Background: a heavy drawer is held by notched levers that drop over fixed pins in the cabinet's end panels. Design the pin.

- It sits in a reamed 10 mm hole through a 5 mm steel panel, and must be replaceable. The panel's inner face is the datum.
- The lever is 5 mm thick and runs anywhere between 10.2 and 16.8 mm from the datum. Its notch is 8.2 mm wide and should hold the drawer with about 0.2 mm of play.
- The tray's wall passes 20 mm from the datum.
- A strap passes 14 mm below the pin's centre line.
- A full drawer of 40 kg can arrive at 1 m/s and be caught by the pins; a drawer has four, but only two of them catch it when it is drawn out.
- The levers rub over the tip at every opening.
- 960 a year.

Impact and rubbing call for a hard tip, and a tightened thread calls for a tough one. C45 gives both: turned in one piece, hardened from the tip down into the collar, with the thread left soft.

The tip is 8 mm across for the 8.2 mm notch. It ends 18 mm from the panel, past the lever's outermost position and 2 mm short of the tray. A collar 18 mm across and 8 mm thick carries the root close to the lever, so the load's lever arm is at most 6.3 mm. Each kilonewton then bends the tip with 1000 × 6.3 / 50 = 126 MPa. A 1.2 mm root radius eases the corner and still ends 1 mm before the lever. The slam itself is to be tested, with two pins catching the drawer.

The shank is 9.96 mm in the 10 mm hole, so it places the pin. It is 16 mm long, enough for the panel and an M10 nut that pulls the collar tight. A pin that is round all over would turn with the nut, so the threaded end has a hexagon socket, 5 mm across flats and 5 mm deep. A key holds the pin there while the nut is tightened or undone.

The part in FreeCAD (millimetres):

```python
"""Lock pin."""

import math

import FreeCAD as App
import Part
from FreeCAD import Vector

LEAD = 0.5  # lead-in chamfers
EDGE_BREAK = 0.3  # chamfer on the collar's edge at the panel
SLIP = 0.04
PIN = 8
PIN_COLLAR = (18, 8)
PIN_LONG = 18
PIN_ROOT = 1.2
PIN_HOLE = 10
PIN_STUD = 16
PIN_SOCKET = (5, 5)  # across flats and deep, for a key that holds the pin while its nut is turned


def polygon(points):
    return Part.Face(Part.makePolygon(points + points[:1]))


def turned(profile):
    """A profile of (radius, z), revolved about z."""
    face = polygon([Vector(r, 0, z) for r, z in profile])
    return face.revolve(Vector(0, 0, 0), Vector(0, 0, 1), 360)


PIN_SHANK = PIN_HOLE - SLIP
PIN_PROFILE = [(0, -PIN_STUD), (PIN_SHANK / 2 - 2 * LEAD, -PIN_STUD), (PIN_SHANK / 2, 2 * LEAD - PIN_STUD), (PIN_SHANK / 2, 0),
               (PIN_COLLAR[0] / 2 - EDGE_BREAK, 0), (PIN_COLLAR[0] / 2, EDGE_BREAK), (PIN_COLLAR[0] / 2, PIN_COLLAR[1]), (PIN / 2, PIN_COLLAR[1]),
               (PIN / 2, PIN_LONG - LEAD), (PIN / 2 - LEAD, PIN_LONG), (0, PIN_LONG)]


def make_lock_pin():
    """Its shank places it in the end panel, and a nut on the shank's thread draws its collar tight."""
    pin = turned(PIN_PROFILE)
    circles = [e for e in pin.Edges if isinstance(e.Curve, Part.Circle)]
    root = min((e for e in circles if abs(e.Curve.Center.z - PIN_COLLAR[1]) < 1e-4), key=lambda e: e.Curve.Radius)
    pin = pin.makeFillet(PIN_ROOT, [root])
    corner = PIN_SOCKET[0] / 2 / math.cos(math.radians(30))
    angles = [math.radians(60 * i) for i in range(6)]
    socket = polygon([Vector(corner * math.cos(a), corner * math.sin(a), -PIN_STUD) for a in angles])
    return pin.cut(socket.extrude(Vector(0, 0, PIN_SOCKET[1])))


result = make_lock_pin()
Part.show(result)
```
